- Covers the end of a lifting rope where hands come near it, and keeps the rope's length setting from working loose.
- Datum: top face of the steel plate to which the rope is fixed; z up along the rope.
- Rope end: an M8 stud rises through the plate to z = 16 mm. Above it a swaged shank, 7.5 mm across, runs to z = 52 mm, then 4 mm steel rope. A nut under the plate carries the load.
- The stud is moved up or down a little to level two ropes.
- At full lift the rope's guide comes down to z = 110 mm.
- Sideways, 25 mm round the rope's middle is free while the plate is level. The plate rocks by up to 7° toward either rope, and the air union that stands between the two then comes within 16.7 mm.
- The rope may lean a few degrees and must not chafe.
- No lifting load. Indoors, 5 to 40 °C; 400 a year.

Cover and lock can be one piece if the sleeve screws onto the stud. Its lower 14 mm is threaded M8. At its core of 6.8 mm this thread can't pass the 7.5 mm shank, so the sleeve goes on over the stud's free end, before the stud is put through the plate. Turned down hard on the plate, it works against the nut below, so the stud can't turn. The thread ends 2 mm short of the stud's shoulder, which leaves that much for lowering the stud when the ropes are levelled.

Above the thread a 10 mm bore clears the shank by 1.25 mm all round and the rope by 3 mm. I choose acetal, turned from bar: it is kind to hands and to a rope that leans on it, and it threads well enough for a part that carries no load.

The sleeve is 90 mm long. It covers the swage and 38 mm of rope, and stays 20 mm under the guide at full lift. At 32 mm across it is easy to grip and tighten by hand. It must not be thicker: with the plate rocked fully over, it clears the air union by 0.7 mm, and by only 0.2 mm if the stud also stands to that side in its 9 mm hole. The upper rim has a 3 mm chamfer outside and 1 mm at the bore.

CAD program (build123d, mm):

```python
"""Rope sleeve. Screwed down on the terminal, it locks the rope's setting and covers the swage."""

from build123d import *

SLEEVE_D = 32
SLEEVE_L = 90


def outline(points, plane=Plane.XY, corner=fillet):
    """A polygon; a third number at a point is its corner's radius or chamfer."""
    with BuildSketch() as sketch:
        with BuildLine():
            Polyline(*[p[:2] for p in points], close=True)
        make_face()
        for x, y, size in (p for p in points if len(p) == 3):
            corner(sketch.vertices().sort_by_distance((x, y, 0))[0], size)
    face = sketch.face()
    return plane * (face if face.normal_at().Z > 0 else -face)


def half_section(points):
    """Radius, height and, where there is one, the chamfer of each corner of a turned piece."""
    return outline(points, Plane.XZ, chamfer)


points = [(4, 0), (SLEEVE_D / 2, 0, 0.5), (SLEEVE_D / 2, SLEEVE_L, 3), (5, SLEEVE_L, 1), (5, 14), (4, 14)]

with BuildPart() as piece:
    revolve(half_section(points), Axis.Z)

result = piece.part
```
